Two million times a year, a small latch lever in a circuit breaker needs a spring to turn it back after a trip. The lever has an arbor of 3.8 mm round its pivot, with 2.5 mm of length between the lever's face and the case. The case offers a 1.6 mm post centred 5.0 mm left of the pivot and 3.4 mm above it, starting 1 mm from the lever's face. The lever has a 1.5 mm post, 1.5 mm tall, centred 0.3 mm right and 7.3 mm below; it must be pushed to the right, and moves up to 13.5° to the left in a trip. At rest the torque should be about 2 N mm. It must stay under 4 N mm at full swing, since a weak solenoid works against it.

The torque is tiny and must not double over the swing, which calls for thin wire and several turns. A torsion spring round the arbor fits the 2.5 mm of length and needs no extra seat.

I wind 0.4 mm spring steel wire so that, once fitted, it has a mean diameter of 4.8 mm and 3.3 turns. The inside is 4.4 mm, so the coil stays 0.3 mm clear of the arbor all round. The rate is 206,000 x 0.4⁴/(67.8 x 4.8 x 3.3) = 4.9 N mm per radian. With 25° of preload that gives 2.1 N mm at rest and 3.3 N mm after 13.5° more. The wire then sees 32 x 3.3/(π x 0.4³), or about 525 MPa, which is modest for spring wire.

The turns lie 0.05 mm apart, and the coil takes up 1.9 mm of the length. The legs are straight, 6 and 7.5 mm long, and each runs 1 mm past the middle of its post so that it can't slip off.

The model shows the spring fitted, with its legs against the posts and the preload in it. It must be wound 25° less than drawn, 1170° instead of 1195°, to a mean diameter of 4.9 mm. Wound as drawn, it would not push at all at rest.

The model, in build123d:

```python
"""Trip spring, drawn as fitted, with 25 degrees of preload.

Z is the pivot's axis and points from the case to the lever; X points up and Y to the left.
The origin is level with the middle of the fixed leg's wire, 0.5 mm from the case.
"""

from math import cos, radians, sin
from build123d import *

TRIP_SPRING = (0.4, 2.4, 5, 90, 1195, 6, 7.5, 25)
COIL_GAP = 0.05


def polar(r, angle, start=(0, 0)):
    return start[0] + r * cos(radians(angle)), start[1] + r * sin(radians(angle))


spring = TRIP_SPRING

wire, r, y, angle, wound, fixed, moving, _ = spring
pitch = wire + COIL_GAP
with BuildPart() as piece:
    with BuildLine() as path:
        turns = Helix(pitch, pitch * wound / 360, r, lefthand=True)
    with BuildSketch(Plane(turns @ 0, z_dir=(0, -1, 0))):
        Circle(wire / 2)
    sweep(path=path.line, is_frenet=True)
    for end, leg in ((0, -fixed), (1, moving)):
        extrude(piece.faces().filter_by(GeomType.PLANE).sort_by_distance(turns @ end)[0], leg, dir=polar(1, -90 - end * wound))

result = piece.part
```
